Inductive switches on a moving carriage tell the control where it is: one at home and one past each end of travel. They need a target on the bed. Datum is the middle of two M6 threads, 40 mm apart along the track, in the 8 mm wall of a steel beam.

The switch is an M12 type that senses steel up to 4 mm away. Its face passes 12.5 mm from the beam and level with the datum. The two other switches pass 24 mm or more above or below it and must not respond. At the ends, the signal has to hold from the trip point until the carriage has crushed its buffers, 125 mm further on. Nothing may touch the switch. Expect coolant mist and chips. We use 300 a year, all alike.

The target has to be steel, to lie within 4 mm of the switch and to have nothing standing proud of it. A 20 x 10 mm flat bar of S235 does this with a saw cut: its face lies 2.5 mm from the switch.

The 10 mm thickness also hides the screws. Counterbores 6.5 mm deep sink the 6 mm heads of M6 cap screws below the face, and 3.5 mm of steel stays under them. The length is 140 mm, so an end switch stays covered from the trip until the buffers are crushed. The width of 20 mm covers the 12 mm switch with 4 mm to spare on each side, and leaves 8 mm to the edge of the next switch's face. Zinc plating keeps rust off a surface that coolant reaches.

CAD program (build123d, mm):

```python
"""Switch flag."""

import math
from typing import NamedTuple
from build123d import *

X, Y, Z = Vector(1, 0, 0), Vector(0, 1, 0), Vector(0, 0, 1)
PITCH = {3: 0.5, 4: 0.7, 5: 0.8, 6: 1, 8: 1.25, 10: 1.5, 12: 1.75, 16: 2, 20: 2.5, 36: 1.5}  # ISO 261 coarse; M36 is fine
CLEARANCE = {3: 3.4, 4: 4.5, 5: 5.5, 6: 6.6, 8: 9, 10: 11, 12: 13.5, 16: 17.5, 20: 22}  # ISO 273 medium
COUNTERBORE = {4: 8, 5: 10, 6: 11, 8: 15, 10: 18, 12: 20, 16: 34}
DRILL_POINT = 140
LEAD_IN = 0.5
FLAG_T = 10
FLAG_L = 140
FLAG_W = 20


class Holes(NamedTuple):
    """Like holes, by their mouths; out points out of the metal."""
    kind: str
    d: float
    depth: float
    out: Vector
    at: list
    through: bool = True
    sunk: float = 0
    sunk_d: float = 0


class Seat(NamedTuple):
    """A machined round seat, by the middle of its floor; open_d is what the casting leaves free."""
    out: Vector
    at: tuple
    d: float
    depth: float
    open_d: float = 0
    fit: bool = False


class Flat(NamedTuple):
    """A machined face, by its middle; with a corner radius it is a pocket."""
    out: Vector
    at: tuple
    w: float
    h: float
    depth: float
    r: float = 0


def facing(out, at=(0, 0, 0)):
    return Plane(at, x_dir=Y if out.X else X, z_dir=out)


def grid(out, at, pitch_u, pitch_v=0, count_u=2, count_v=None):
    return [facing(out, at).from_local_coords((u, v)) for u in spaced(pitch_u, count_u) for v in spaced(pitch_v, count_v or 1 + bool(pitch_v))]


def spaced(pitch, count, middle=0):
    return [middle + pitch * (k - (count - 1) / 2) for k in range(count)]


def plain(d, depth, out, at, through=True, kind="plain"):
    return Holes(kind, d, depth, out, [Vector(p) for p in at], through)


def clear(m, depth, out, at, sunk=0):
    return plain(CLEARANCE[m], depth, out, at)._replace(sunk=sunk, sunk_d=COUNTERBORE[m] if sunk else 0)


def drilled(holes):
    """Diameter and depth of the drill that opens these holes."""
    if holes.kind == "tap":
        return round(holes.d - PITCH[holes.d] + 0.01, 1), holes.depth + (0 if holes.through else 2 * PITCH[holes.d])
    if holes.kind == "ream":
        return holes.d - 0.2, holes.depth + (0 if holes.through else 0.5)
    return holes.d, holes.depth


def oblong(w, h, radius=0, at=(0, 0)):
    with BuildSketch() as sketch, Locations(at):
        RectangleRounded(w, h, radius) if radius else Rectangle(w, h)
    return sketch.sketch


def pad(sketch, out, at, amount, taper=0, mode=Mode.ADD):
    extrude(facing(out, at) * sketch, amount, dir=out, taper=taper, mode=mode)


def revolved(profile):
    points = [p for k, p in enumerate(profile) if p != profile[k - 1]]
    return Solid.revolve(Face(Wire.make_polygon([(r, 0, z) for r, z in points])), 360, Axis.Z)


def turned(profile, out=Z, at=(0, 0, 0), mode=Mode.ADD):
    """Revolves a profile of (radius, height)."""
    add(facing(out, at) * revolved(profile), mode=mode)


def machine(*features):
    """Cuts holes, seats and faces."""
    for f in features:
        if isinstance(f, Flat):
            pad(oblong(f.w, f.h, f.r), f.out, f.at, f.depth, mode=Mode.SUBTRACT)
        elif isinstance(f, Seat):
            r, lead = f.d / 2, LEAD_IN * f.fit
            turned([(0, 0), (r, 0), (r, f.depth - lead), (r + lead, f.depth), (0, f.depth)], f.out, f.at, Mode.SUBTRACT)
        else:
            (core, deep), r = drilled(f), f.d / 2
            mouth = [(f.sunk_d / 2, 0), (f.sunk_d / 2, -f.sunk), (r, -f.sunk)] if f.sunk else [(r, 0)]
            point = core / 2 / math.tan(math.radians(DRILL_POINT / 2))
            end = [(0, -f.depth)] if f.through else [(core / 2, -f.depth), (core / 2, -deep), (0, -deep - point)]
            hole = revolved([(0, 0), *mouth, (r, -f.depth), *end])
            add([facing(f.out, p) * hole for p in f.at], mode=Mode.SUBTRACT)


FLAG_HOLES = clear(6, FLAG_T, Z, grid(Z, (0, 0, FLAG_T), 40), 6.5)

with BuildPart() as flag:
    with BuildSketch():
        Rectangle(FLAG_L, FLAG_W)
    extrude(amount=FLAG_T)
    machine(FLAG_HOLES)

result = flag.part
```
